Design the bed of a small guided air slide; 2,000 a year. Datum: on the underside at mid-length, below the rail's centre line; x along the travel, y up, z across.

- Machine plate below: M5 screws at x = 0, ±50, ±100, ±150 and z = -7, +13.
- Guide rail, 9 wide and 320 long, on y = 10, z = 0: sixteen M3 screws at 20 pitch, reaching 5 below it.
- Two end plates on y = 10, from x = ±164 to ±178, z = -16.5 to 18.5. Each has M4 threads underneath at x = ±168.5, z = -5.5 and 13.5, and a 3 mm dowel at x = ±172, z = 0, shared equally. The plates must stand square.
- Air at 0.7 MPa passes from one plate to the other. It crosses inside an O-ring of 6 bore at x = ±169, z = 6.5.
- A 4 mm round switch lies at y = 6, z = -12.4, anywhere along the travel.

A hard stop puts 650 N along x on one dowel. Stay within the plates' width; the carriage passes at y = 12.

The air has to travel the whole length and the switch can sit anywhere along it, so both want a constant section. I extrude 6063-T6, 34 x 10.5, with a 3 mm passage and a 4.2 round slot whose 3 mouth keeps the switch in. Drilling that passage would be 118 diameters deep.

Rail and plates stand on one level milled 0.5 deep, so their heights agree. The rail's seat is 9.1 wide. The step left at each plate's inner face, 0.05 away, squares the plate on its single dowel. The dowel hole is reamed 2.98 for a press fit, 4 deep.

Plate screws enter from below in 4.3 deep counterbores, which hide their 4 mm heads from the machine plate. The M5 holes are threaded 7 deep, and their drill points stop 1.4 under the top. A 2.5 drilling at each end brings the air up, and M4 threads in the passage's ends take plugs. The base is anodised after machining.

The part in CadQuery (millimetres):

```python
"""Base. Origin: on the underside at mid-length, below the rail's centre line."""

from math import radians, tan
import cadquery as cq

STROKE = 250
LENGTH = 106 + STROKE
EDGE = 0.5  # chamfer on outside edges
MOUTH = 0.2  # chamfer on holes
LEAD_IN = 0.3  # chamfer on the dowel holes and the mouth of the switch track
DRILL_POINT = 140
PITCH = {3: 0.5, 4: 0.7, 5: 0.8, 10: 1}
CLEARANCE = {3: 3.4, 4: 4.5}  # ISO 273
M4_SINK_D, M4_SINK_DEPTH = 7.5, 4.3
BASE_L = LENGTH - 2
BASE_T = 10.5
BASE_Z = (-16, 18)
SEAT_Y = 10  # plates and rail stand on one milled level
MOUNT_M, MOUNT_THREAD, MOUNT_DRILLED = 5, 7, 8.3
MOUNT_PITCH, MOUNT_PAIRS = 50, 7
MOUNT_Z = (-7, 13)
FOOT_SCREW_M = 4
FOOT_SCREW_X = 4.5  # from the plate's inner face
FOOT_SCREW_Z = (-5.5, 13.5)
DOWEL_L = 8
DOWEL_X = 8
DOWEL_TIGHT_D = 2.98
DOWEL_DRILL_D, DOWEL_ROOM = 2.8, 0.5
TRACK_Y, TRACK_Z, TRACK_MOUTH = 6, -12.4, 3  # switch track: its axis, its opening
TRACK_D = 4.2  # C-slot for 4 mm round switches (CMSH, DMSH)
PASSAGE_Y, PASSAGE_Z = 5, 5
PASSAGE_D = 3
PLUG_M = 4
PLUG_THREAD = 6.3
PLUG_DRILLED = 10
PLATE_T = 14
PLATE_Z = (-16.5, 18.5)
PLATE_X = LENGTH / 2 - PLATE_T  # inner face
AIRWAY_D = 2.5
AIRWAY_X = 5
RAIL_W = 9
RAIL_PITCH, RAIL_HOLES = 20, 16
RAIL_SCREW_M = 3
RAIL_THREAD = 6
RAIL_DRILLED = 7.5
SEAT_PLAY = 0.1  # of rail and plates in their seats
X = cq.Vector(1, 0, 0)
Y = cq.Vector(0, 1, 0)
ENDS = (-1, 1)


def row(pitch, count):
    """Evenly spaced places about 0."""
    return [pitch * (k - (count - 1) / 2) for k in range(count)]


MOUNT_XS = row(MOUNT_PITCH, MOUNT_PAIRS)
RAIL_XS = row(RAIL_PITCH, RAIL_HOLES)
FOOT_SCREWS = [(end * (PLATE_X + FOOT_SCREW_X), z) for end in ENDS for z in FOOT_SCREW_Z]
DOWEL_XS = [end * (PLATE_X + DOWEL_X) for end in ENDS]
PLATE_W = PLATE_Z[1] - PLATE_Z[0]


def tap_drill(m):
    return m - PITCH[m]


def point_length(d):
    return d / 2 / tan(radians(DRILL_POINT / 2))


def drill(body, places, out, *steps, mouth=MOUTH):
    """Stepped holes in the face that looks along out. Each step is (diameter, depth), the widest first."""
    outline, above = [(0, 0)], mouth
    if mouth:
        outline.append((steps[0][0] / 2 + mouth, 0))
    for d, depth in steps:
        outline += [(d / 2, -above), (d / 2, -depth)]
        above = depth
    outline.append((0, -depth - point_length(d)))
    hole = cq.Workplane("XZ").polyline(outline).close().revolve(360, (0, 0, 0), (0, 1, 0)).val()
    holes = [hole.moved(cq.Location(cq.Plane(place, (0, 0, 1), out))) for place in places]
    return body.cut(cq.Workplane("XY").newObject(holes))


def tap(body, places, out, m, thread, drilled):
    """Blind tapped holes."""
    return drill(body, places, out, (m, thread), (tap_drill(m), drilled))


def dowel_hole(body, places, out, d, depth):
    """Blind reamed holes."""
    return drill(body, places, out, (d, depth), (DOWEL_DRILL_D, depth + DOWEL_ROOM), mouth=LEAD_IN)


def base_extrusion():
    """The extrusion, with its air passage and switch track."""
    low, high = [TRACK_Z + z for z in row(TRACK_MOUTH, 2)]
    opening = [
        (0, low - LEAD_IN),
        (LEAD_IN, low),
        (TRACK_Y, low),
        (TRACK_Y, high),
        (LEAD_IN, high),
        (0, high + LEAD_IN),
    ]
    section = cq.Workplane("YZ")
    return (
        section.center(BASE_T / 2, sum(BASE_Z) / 2)
        .rect(BASE_T, BASE_Z[1] - BASE_Z[0])
        .extrude(BASE_L / 2, both=True)
        .edges("|X")
        .chamfer(EDGE)
        .cut(section.polyline(opening).close().extrude(BASE_L / 2, both=True))
        .cut(cq.Workplane("YZ").moveTo(TRACK_Y, TRACK_Z).circle(TRACK_D / 2).extrude(BASE_L / 2, both=True))
        .cut(cq.Workplane("YZ").moveTo(PASSAGE_Y, PASSAGE_Z).circle(PASSAGE_D / 2).extrude(BASE_L / 2, both=True))
    )


rail_seat = (
    cq.Workplane("XZ", origin=(0, SEAT_Y, 0))
    .rect(BASE_L, RAIL_W + SEAT_PLAY)
    .extrude(SEAT_Y - BASE_T)
)
plate_seats = (
    cq.Workplane("XZ", origin=(0, SEAT_Y, 0))
    .pushPoints([(end * (PLATE_X + PLATE_T / 2), sum(PLATE_Z) / 2) for end in ENDS])
    .rect(PLATE_T + SEAT_PLAY, PLATE_W)
    .extrude(SEAT_Y - BASE_T)
)

base = base_extrusion().cut(rail_seat).cut(plate_seats)
base = tap(base, [(x, SEAT_Y, 0) for x in RAIL_XS], Y, RAIL_SCREW_M, RAIL_THREAD, RAIL_DRILLED)
base = tap(base, [(x, 0, z) for x in MOUNT_XS for z in MOUNT_Z], -Y, MOUNT_M, MOUNT_THREAD, MOUNT_DRILLED)
base = drill(
    base, [(x, 0, z) for x, z in FOOT_SCREWS], -Y, (M4_SINK_D, M4_SINK_DEPTH), (CLEARANCE[FOOT_SCREW_M], BASE_T)
)
base = dowel_hole(base, [(x, SEAT_Y, 0) for x in DOWEL_XS], Y, DOWEL_TIGHT_D, DOWEL_L / 2)
for end in ENDS:
    base = drill(
        base, [(end * (PLATE_X + AIRWAY_X), SEAT_Y, PASSAGE_Z)], Y, (AIRWAY_D, SEAT_Y - PASSAGE_Y), mouth=0
    )
    base = tap(base, [(end * BASE_L / 2, PASSAGE_Y, PASSAGE_Z)], X * end, PLUG_M, PLUG_THREAD, PLUG_DRILLED)

result = base
```
